- Turns a valve disc from a hand lever, and carries the disc's pressure load into the body.
- Heights in mm from the pipe's axis.
- Disc hub: −44 to 44, bore 16, two 6 mm cross pins at ±25, parallel to the disc's face and in line with the lever's grip.
- Bushes, bore 16: −65 to −50, 50 to 65, 110 to 125. A plug closes the bore below −76.
- Packing: 128 to 143, slipped on from above.
- Gland flange: underside at 161.5, hole 18; a pocket 24.5 wide is free below it from 156. The stem must not be able to blow out past this flange.
- Lever hub: 209.5 to 232, keyed 5 × 5 × 25, on the side of the grip. The stem holds it at that height, and a 4 mm dog point at 222, opposite the key, keeps it from lifting.
- Loads: 14.2 kN across the hub, 59 N m.
- Wet with water, glycol or steam; 3,000 a year.

Bending decides the diameter. Each main bush takes 7.1 kN, 13.5 mm from the hub's end, so a 15.95 mm stem sees 240 MPa. A 14 mm one would see 355, and about 400 with torsion. I use 420 stainless bar bought hardened and tempered, so nothing distorts after machining. It is turned, milled, drilled and ground, with 0.05 mm of play in the bushes.

Two ring grooves, 15.2 mm across, do the holding. The ring at 156.5 mm sits under the gland flange against blow-out; the one at 208.5 mm carries the lever. Torsion at a groove is 86 MPa.

The keyway's floor is 5 mm from the axis. Its upper end breaks out at the top of the stem, but narrows there and still keeps the key in. A drilled dimple takes the dog point. Chamfers of 0.8 mm lead the packing rings on.

The part in OpenSCAD (millimetres):

```openscad
// Stem. The origin is at the height of the pipe's axis.

$fn = 96;
eps = 0.01;

BOX_D = 25;
PIN_D = 6;  // parallel to the face and right through the hub: driven in and out with the disc open
PIN_ZS = [-25, 25];
BORE_D = 16;
STEM_D = 15.95;
STEM_TOP_Z = 240;
STEM_CHAMFER = 0.8;
CENTRE_D = 5;
KEY_W = 5;
KEY_L = 25;
KEY_Z = 213;
KEY_FLOOR = 5;
STEM_END_Z = -66;
CLIP_Z = 156.5;  // DIN 471 ring against blow-out
CLIP_T = 1;
GROOVE_D = 15.2;
GROOVE_W = 1.1;
LEVER_Z = 222;
SPOT_Z = -12.5;  // underside of the lever's hub, from LEVER_Z; it rests on the second ring, which sets the lever's height
DOG_D = 4;
DIMPLE_D = 4.5;  // the dog point of the lever's set screw stands in the stem, so the lever can't lift
DOG_IN = 2.5;
CLIP_ZS = [CLIP_Z, LEVER_Z + SPOT_Z - CLIP_T];
DIMPLE_L = DOG_IN - (DIMPLE_D - DOG_D) / 2 / tan(59);  // the dog's edge bears on the drill's cone

// A blind hole from x = 0 along +x, ending in the drill's point.
module drill(d, depth, angle = 118) {
    rotate([0, 90, 0])
        rotate_extrude()
            polygon([
                [0, -eps],
                [d / 2, -eps],
                [d / 2, depth],
                [0, depth + d / 2 / tan(angle / 2)]
            ]);
}

module ring(outer, inner, height) {
    linear_extrude(height)
        difference() {
            circle(d = outer);
            circle(d = inner);
        }
}

module shaft() {
    r = STEM_D / 2;
    c = STEM_CHAMFER;
    rotate_extrude()
        polygon([
            [0, STEM_END_Z],
            [r - c, STEM_END_Z],
            [r, STEM_END_Z + c],
            [r, STEM_TOP_Z - c],
            [r - c, STEM_TOP_Z],
            [0, STEM_TOP_Z]
        ]);
}

module centre() {
    translate([0, 0, STEM_TOP_Z - CENTRE_D / 2])
        cylinder(h = CENTRE_D / 2 + eps, r1 = 0, r2 = CENTRE_D / 2 + eps);
}

// the keyway's round end breaks out at the top, and still holds the key in
module keyway() {
    hull()
        for (z = [KEY_Z, KEY_Z + KEY_L])
            translate([KEY_FLOOR, 0, z])
                rotate([0, 90, 0])
                    cylinder(d = KEY_W, h = KEY_W);
}

module pins() {
    for (z = PIN_ZS)
        translate([0, 0, z])
            rotate([0, 90, 0])
                cylinder(d = PIN_D, h = 2 * BORE_D, center = true);
}

module stem() {
    difference() {
        shaft();
        for (z = CLIP_ZS)
            translate([0, 0, z])
                ring(BOX_D, GROOVE_D, GROOVE_W);
        centre();
        keyway();
        translate([-STEM_D / 2, 0, LEVER_Z])
            drill(DIMPLE_D, DIMPLE_L);
        pins();
    }
}

stem();
```
